If a servo actuator overruns its software limit, the screw heads on its ball nut hit a loose steel ring instead of the housing wall. The ring needs something soft behind it.

- Place: a 70 mm bore that ends in a flat wall with a 44 mm hole. A 25 mm ball screw turns through the middle. Its 30 mm collar sits in the hole and begins level with the wall.
- Steel ring: 68 outside, 36 inside, 3 thick. It has no fixing of its own.
- Length: 10 mm lie between the wall and the screw heads at the end of the working stroke. The ring takes 3 of them, and at least 1 must stay free.
- Force: 12 kN at the drive's peak, only in a fault.
- Speed: up to 250 mm/s, with the motor at 3,000 rpm. The turning parts have an inertia of about 0.0008 kg m².
- Surroundings: grease from the screw.
- Quantity: 200 a year.

The bore is greasy, so the rubber is NBR. A plain ring cut by laser from sheet needs no mould, which 200 a year would hardly repay.

Of the 10 mm available, the steel ring takes 3 and the rubber 5. That leaves 2 mm free, so normal work never touches it.

Outside and inside match the steel ring at 68 and 36. This gives 1 mm all round for the rubber to bulge into, and stays 5.5 mm clear of the turning screw and 3 mm clear of its collar. The wall backs it only outside the 44 mm hole: 12,000 N on 2,110 mm² is 5.7 MPa.

That is the motor's push alone. At full speed the turning parts add 0.5 × 0.0008 × 314² = 39 J. Even if the rubber gave by half its thickness, 2.5 mm, it would take 16 kN on average to stop them, on top of the motor's push, and more at the peak. So the ring cushions only a slow overrun, and a hit at 250 mm/s is not covered.

No rubber ring in this length can cover it. The thickest that fits, 6 mm, would still take 13 kN on average over half its thickness. Rubber's force builds up from nothing, so even with the motor's push cut off at the hit, a peak of 12 kN needs 2 × 39 J / 12 kN = 6.5 mm of give. Rubber keeps its volume: this ring's 2,610 mm² fill the 3,360 mm² between bore and screw once it has given 22%. So 6.5 mm of give needs about 30 mm of rubber. With the steel ring and 1 mm free that makes 34 mm, 24 more than there is.

The lead engineer must choose: end the working stroke at least 24 mm earlier, make the housing at least 24 mm longer, or accept a buffer for slow overruns only. The first two also need a drive that cuts its push at the hit, and a thicker ring. Unless one of them is chosen, the drive must be held to 50 mm/s during set-up and homing, which leaves 1.6 J. After a faster hit, the ball screw and its bearings must be checked.

It is glued to the wall, and its flat front gives the steel ring a face to be glued to.

The model, in build123d:

```python
"""Buffer."""

from collections import namedtuple
from math import radians, tan
from build123d import *

DOWN = (0, 0, -1)
COARSE = {3: 0.5, 4: 0.7, 5: 0.8, 6: 1, 8: 1.25, 10: 1.5, 12: 1.75}
LEAD_IN = 0.5
FOOT = (Align.CENTER, Align.CENTER, Align.MIN)
Holes = namedtuple("Holes", "kind d at way depth through pitch cbore point lead_in", defaults=(False, None, None, 140, True))


def pitch_of(h):
    return h.pitch or COARSE[h.d]


def drilled(h):
    """Diameter and depth of the drill that starts a hole."""
    if h.kind == "tap":
        return round((h.d - pitch_of(h)) * 10 + 0.01) / 10, h.depth + 2 * pitch_of(h) * (not h.through)
    if h.kind == "ream":
        return round(h.d - 0.2, 1), h.depth + 1.5 * (not h.through)
    return h.d, h.depth


def cut_holes(table):
    """Cuts a table of holes into the part that is being built."""
    for h in table:
        d, depth = drilled(h)
        with Locations(*[Plane(p, z_dir=h.way) for p in h.at]):
            Cylinder(h.d / 2, h.depth, align=FOOT, mode=Mode.SUBTRACT)
            if h.cbore:
                Cylinder(h.cbore[0] / 2, h.cbore[1], align=FOOT, mode=Mode.SUBTRACT)
            if h.kind in ("ream", "bore") and h.lead_in:
                Cone(h.d / 2 + LEAD_IN, h.d / 2 - LEAD_IN, 2 * LEAD_IN, align=FOOT, mode=Mode.SUBTRACT)
            if h.kind in ("drill", "ream", "tap") and not h.through:
                Cylinder(d / 2, depth, align=FOOT, mode=Mode.SUBTRACT)
                with Locations((0, 0, depth)):
                    Cone(d / 2, 0, d / 2 / tan(radians(h.point / 2)), align=FOOT, mode=Mode.SUBTRACT)


def on_z(points, z):
    return [(x, y, z) for x, y in points]


def disc(d):
    return Face(Wire.make_circle(d / 2))


def through(kind, d, points, thickness, **more):
    return Holes(kind, d, on_z(points, thickness), DOWN, thickness, True, **more)


BUFFER_D, BUFFER_BORE, BUFFER_T, STRIKER_T = 68, 36, 5, 3  # the steel ring spreads an overrun of the nut's screw heads: 12 kN is 5.7 MPa on the rubber that the wall backs
BUFFER_HOLES, STRIKER_HOLES = ([through("recess", BUFFER_BORE, [(0, 0)], t)] for t in (BUFFER_T, STRIKER_T))
face = disc(BUFFER_D)
thickness = BUFFER_T
holes = BUFFER_HOLES

with BuildPart() as piece:
    extrude(face, thickness)
    cut_holes(holes)

result = piece.part
```
